- Carries a soft tyre, 70 mm across and 18 mm wide, that is moulded round it, and joins it to a driven steel axle.
- Positions are along the axle from the wheel's middle, plus toward the supporting arm.
- Axle: 5.6 mm thick from −6.5 to +6.8 mm, with a knurl that raises it to 5.85 mm. It thickens to 6 mm beyond.
- The arm's boss, 17 mm across, ends at +5.5 mm. Its opening is 10.4 mm across, and a ball bearing lies in it at +7 mm. Only the bearing's inner ring, 8.2 mm across, turns with the wheel.
- A second boss on the arm, for a gear's pin, reaches into the rim's hollow. It is 6.6 mm across, its centre lies 22 mm from the axle's, and it ends at +5.7 mm. The wheel turns past it.
- Load: 20 N on the wheel, 0.6 N m peak torque, and knocks at door thresholds.
- Hair and grit on the floor, damp at times.
- 60,000 a year, two per robot.

I injection mould the hub in ABS. It is stiff enough for 20 N, and soft plastic can be moulded onto it.

- The rim is 60 mm across and 15.6 mm wide. The tyre gets 5 mm of depth and wraps 1.2 mm over each edge, which holds it sideways.
- A 2 mm web in the middle joins rim and boss. Six ribs of 1.4 mm on each side stiffen it against side knocks. On the arm's side they stop at +4 mm, 1.5 mm short of the arm's boss.
- The bore is 5.52 mm, straight over its middle 5.2 mm and slightly drafted outward. The knurl cuts in as the axle is pressed home. At peak the grip carries 0.6 / 0.0028 = 214 N, about 1 MPa over the seat.
- The boss runs on as a nose to +6.8 mm. It tapers to 8 mm, so it can touch only the bearing's inner ring, and it fills most of the arm's opening against hair.

The part in build123d (millimetres):

```python
"""Wheel hub."""

import math
from build123d import *

WALL = 2.0
DRAFT = 0.6
LAND = 2.6
CORNER = WALL / 2
TIGHT = 0.08
WHEEL_W = 18
RIM_R = 30
HUB_SEAT_D, HUB_NOSE = 5.6, 6.8  # the knurl raises the seat to 5.85, which passes through the 6 mm bearing
CUT = Mode.SUBTRACT


def upward(face):
    return face if face.normal_at().Z > 0 else -face


def outline(points, radius=0.0):
    """A polygon with rounded corners; a third number in a point is that corner's own radius."""
    corners = []
    for k, point in enumerate(points):
        here, r = Vector(*point[:2]), point[2] if len(point) > 2 else radius
        back, on = ((Vector(*points[(k + n) % len(points)][:2]) - here).normalized() for n in (-1, 1))
        half = math.radians(back.get_angle(on)) / 2
        reach = r / math.tan(half)
        corners.append((here + back * reach, here + (back + on).normalized() * (r / math.sin(half) - r), here + on * reach))
    edges = []
    for (a, b, c), following in zip(corners, corners[1:] + corners[:1]):
        if (a - c).length > 1e-6:
            edges.append(Edge.make_three_point_arc(a, b, c))
        if (following[0] - c).length > 1e-6:
            edges.append(Edge.make_line(c, following[0]))
    return upward(Face(Wire(edges)))


def rect(x0, x1, y0, y1, radius=0.0):
    return outline([(x0, y0), (x1, y0), (x1, y1), (x0, y1)], radius)


def tapered(face, z0, z1, draft=DRAFT, on=Plane.XY):
    """The sketch raised from z0 to z1 of a plane, narrowing toward z1 by its draft."""
    with BuildPart() as block:
        extrude(face, abs(z1 - z0), dir=(0, 0, 1), taper=draft, clean=False)
    solid = block.part.solid()
    return on.offset(z0).location * (solid if z1 > z0 else solid.mirror(Plane.XY))


def pad(faces, z0, z1, draft=DRAFT, on=Plane.XY, mode=Mode.ADD):
    add([tapered(f, z0, z1, draft, on) for f in (faces if isinstance(faces, list) else [faces])], mode=mode)


def peg(at, d, z0, z1, draft=DRAFT, on=Plane.XY):
    plane, high = Plane(on.from_local_coords((*at[:2], z0)), on.x_dir, on.z_dir * math.copysign(1, z1 - z0)), abs(z1 - z0)
    return Solid.make_cone(d / 2, d / 2 - high * math.tan(math.radians(draft)), high, plane) if draft else Solid.make_cylinder(d / 2, high, plane)


def turned(profile, at=(0, 0), on=Plane.XY):
    """The profile (r, z, corner radius) revolved about an upright axis of a plane; its seam lies at +y."""
    with BuildPart() as ring:
        revolve(Plane.YZ * outline(profile), Axis.Z)
    return on.location * Pos(*at) * ring.part.solid()


def seat(at, d, floor, mouth, draft=1.5):
    """A bore for a bearing or shaft: straight over its land, and drafted from there to its mouth."""
    land = floor + math.copysign(LAND, mouth - floor)
    add([peg(at, d, floor, land, 0), peg(at, d, land, mouth, -draft)], mode=CUT)


half = WHEEL_W / 2 - 1.2
with BuildPart() as hub:
    add(turned([(2, -half + 1), (4.9, -half + 1), (5.1, -1, CORNER), (RIM_R - 2.1, -1, CORNER), (RIM_R - 1.9, -half), (RIM_R - 0.1, -half), (RIM_R, 0), (RIM_R - 0.1, half),
                (RIM_R - 1.9, half), (RIM_R - 2.1, 1, CORNER), (5.1, 1, CORNER), (4.9, 5.8), (4, HUB_NOSE), (2, HUB_NOSE)]))
    for mouth in (-half + 1, HUB_NOSE):
        seat((0, 0), HUB_SEAT_D - TIGHT, 0, mouth, DRAFT)
    with PolarLocations(0, 6):
        pad(rect(4.5, RIM_R - 1.5, -0.7, 0.7), 1, 4)
        pad(rect(4.5, RIM_R - 1.5, -0.7, 0.7), -1, -half + 1.5)

result = hub.part
```
